Across the upper rear of a wardrobe runs a rail that does three jobs: it ties the posts, holds one end of the clothes rod, and anchors the wall straps. Measure from the middle of the case, the rail's rear face and its lower edge.

- Posts: 824 apart, with mortises 19 deep, 6.2 wide, centred 9.5 from the rear face, from 6.9 to 42.1 up. The lid lies at 49.
- A central upright 36 wide comes up from below, with a tenon 22 × 6 × 18 long, also centred at 9.5.
- Rod bracket: on the front face, 19 from the rear one, with 4 mm screws at 210 and 240 toward the hanging bay, 26 up. Clothes weigh up to 150 N.
- Straps: 4 × 35 screws, 203 either side of the middle and 12 up, entering 14.5 from behind, after a 1 washer, the 1.5 strap and the 18 back that covers the rail. Each strap may pull 267 N.

300 a year.

The strap screws settle how solid this rail must be. In 19 cedar the 14.5 of thread has wood all round it, and a pilot 2.5 across and 16 deep leaves 3 in front. I estimate a hold of about 580 N against the 267 N; this is to be tested.

The rail is 49 high, up to the lid, and 824 between shoulders. Its end tenons are 6 × 35 and 18 long. A square-ended mortise in the lower edge takes the upright.

The bracket's two pilots enter from the front, 14 higher than the strap's, so the holes pass clear of each other. The bracket's screws lie across the load, so clothes mostly push them sideways.

It is planed, crosscut and routed, the mortise's ends are chiselled square, and all pilots are drilled before assembly.

The model, in FreeCAD:

```python
"""Rear top rail. Its rear face lies on y = 0, and the hanging bay is toward -X."""

import FreeCAD as App
import Part
from FreeCAD import Vector

BOARD = 19
FIT = 0.2  # room for glue in mortises and grooves
TENON, TENON_L, SETBACK = 6, 18, 7
MORTISE_L = TENON_L + 1
PILOT = 2.5
PILOT_L = 16
WIDTH, HEIGHT, POST, STILE = 914, 1610, 45, 36
INNER = WIDTH / 2 - POST
TOP_RAIL = (1561, HEIGHT)
ROD_X = 225
ROD_Z = 1530
BRACKET_SCREWS = [(-15, 57), (15, 57)]
RESTRAINT_Z = 1573
STUD_PITCH = 406


def rail(length, width):
    """A board between two shoulders, with a tenon on each end."""
    tenons = Part.makeBox(
        length + 2 * TENON_L,
        TENON,
        width - 2 * SETBACK,
        Vector(-length / 2 - TENON_L, (BOARD - TENON) / 2, SETBACK),
    )
    return Part.makeBox(length, BOARD, width, Vector(-length / 2, 0, 0)).fuse(tenons)


# its ends are chiselled square and place the upright
mortise_x = STILE - 2 * SETBACK + FIT
mortise_y = TENON + FIT
mortise = Part.makeBox(
    mortise_x, mortise_y, MORTISE_L, Vector(-mortise_x / 2, (BOARD - mortise_y) / 2, 0)
)

bracket_pilots = [
    Part.makeCylinder(
        PILOT / 2, PILOT_L, Vector(x - ROD_X, BOARD, ROD_Z + z - TOP_RAIL[0]), Vector(0, -1, 0)
    )
    for x, z in BRACKET_SCREWS
]
restraint_pilots = [
    Part.makeCylinder(PILOT / 2, PILOT_L, Vector(x, 0, RESTRAINT_Z - TOP_RAIL[0]), Vector(0, 1, 0))
    for x in (-STUD_PITCH / 2, STUD_PITCH / 2)
]

result = rail(2 * INNER, TOP_RAIL[1] - TOP_RAIL[0]).cut(
    [mortise] + bracket_pilots + restraint_pilots
)
Part.show(result)
```
